On the side of a robot's turning column a cable harness climbs from a low opening to the shoulder. This part encloses it.

Position x is forward of the column's axis, z above the floor, both in mm. The harness lies on a flat steel plate whose face is 262 mm from the axis.
- The harness comes out of a window at x -100 to 2, z 322 to 374, and leaves through a 96 mm hole at x 150, z 565.
- It is 17 mm thick and bows up to 45 mm off the plate as the arm swings.
- The plate has M6 threads at (229, 560), (140, 378), (-40, 278), (-126, 345), (22, 482) and (155, 640).
- Foam 2 mm thick, squeezed to 1.4, seals the joint.
- The column must turn within a radius of 420 mm, and a post on the base passes below at z 263.

IP54; knocks from workpieces. Yearly need: 1,500.

The harness needs a curved channel with soft corners and a closed outer face. Folded sheet would need welded seams along the curve, so I cast it. A356 in a gravity die gives a repeatable rim, and the foam takes up its unevenness, so the rim needs no milling.

The shell follows the harness from the window to the shoulder hole with 4 mm walls and 1.2° of draft. Outer edges are rounded to 11 mm and inner ones to 7, so the wall keeps its thickness round the bend. Inside it is 74.5 mm deep from end to end, well clear of the 45 mm bow.

Both ends keep the full depth. Cutting them to a slope would hold the turning radius to about 373 mm, but would cut through the rounds and leave sharp edges with the side walls, outside and inside. At full depth the rounds run unbroken along the whole edge. The rounded front edge then turns at about 403 mm, 17 inside the limit, and the cover takes somewhat more metal.

Six round ears, 24 mm across and 4.5 mm thick, stand at the rim, so the screws stay out of the harness's room. The lowest ends at z 266, above the post. Holes are drilled in a jig, and the cover is painted.

The part in CadQuery (millimetres):

```python
"""Duct cover.

x is forward of the column's axis, y is the height above the floor taken negative, and z points outward from the rim, which lies 263.4 from that axis.
"""

import cadquery as cq

DRAFT = 1.2  # degrees, on the casting
DUCT_DEPTH = 78.5  # at the ends too: the front edge turns at a radius of 403, of the 420 allowed
DUCT_EAR = 4.5
DUCT = [(-120, 284, 14), (30, 284, 40), (160, 405, 60), (223, 520, 60), (223, 634, 66), (96, 634, 56), (62, 520, 60), (-30, 412, 40), (-120, 398, 14)]
DUCT_EARS = [(229, 560), (140, 378), (-40, 278), (-126, 345), (22, 482), (155, 640)]
SCREW_HOLE = 6.6
WALL = 4

outline = cq.Wire.makePolygon([cq.Vector(x, -z, 0) for x, z, _ in reversed(DUCT)], close=True)
for x, z, radius in DUCT:
    corner = cq.Workplane(obj=outline).vertices(cq.selectors.NearestToPointSelector((x, -z, 0)))
    outline = outline.fillet2D(radius, corner.vals())


def duct_cover_skin(wall=0):
    """The outline at one depth from end to end, so that its edge round runs unbroken."""
    profile = cq.Workplane("XY").add(outline).toPending()
    if wall:
        profile = profile.offset2D(-wall)
    return profile.extrude(DUCT_DEPTH - wall, taper=DRAFT).faces(">Z").edges().fillet(11 - wall)


ears = cq.Workplane("XY").pushPoints([(x, -z) for x, z in DUCT_EARS])
bosses = ears.circle(24 / 2).extrude(DUCT_EAR, taper=DRAFT)  # round, with draft from the root
holes = (
    cq.Workplane("XY")
    .pushPoints([(x, -z) for x, z in DUCT_EARS])
    .circle(SCREW_HOLE / 2)
    .extrude(DUCT_EAR)
)

result = duct_cover_skin().union(bosses).cut(duct_cover_skin(WALL)).cut(holes)
```
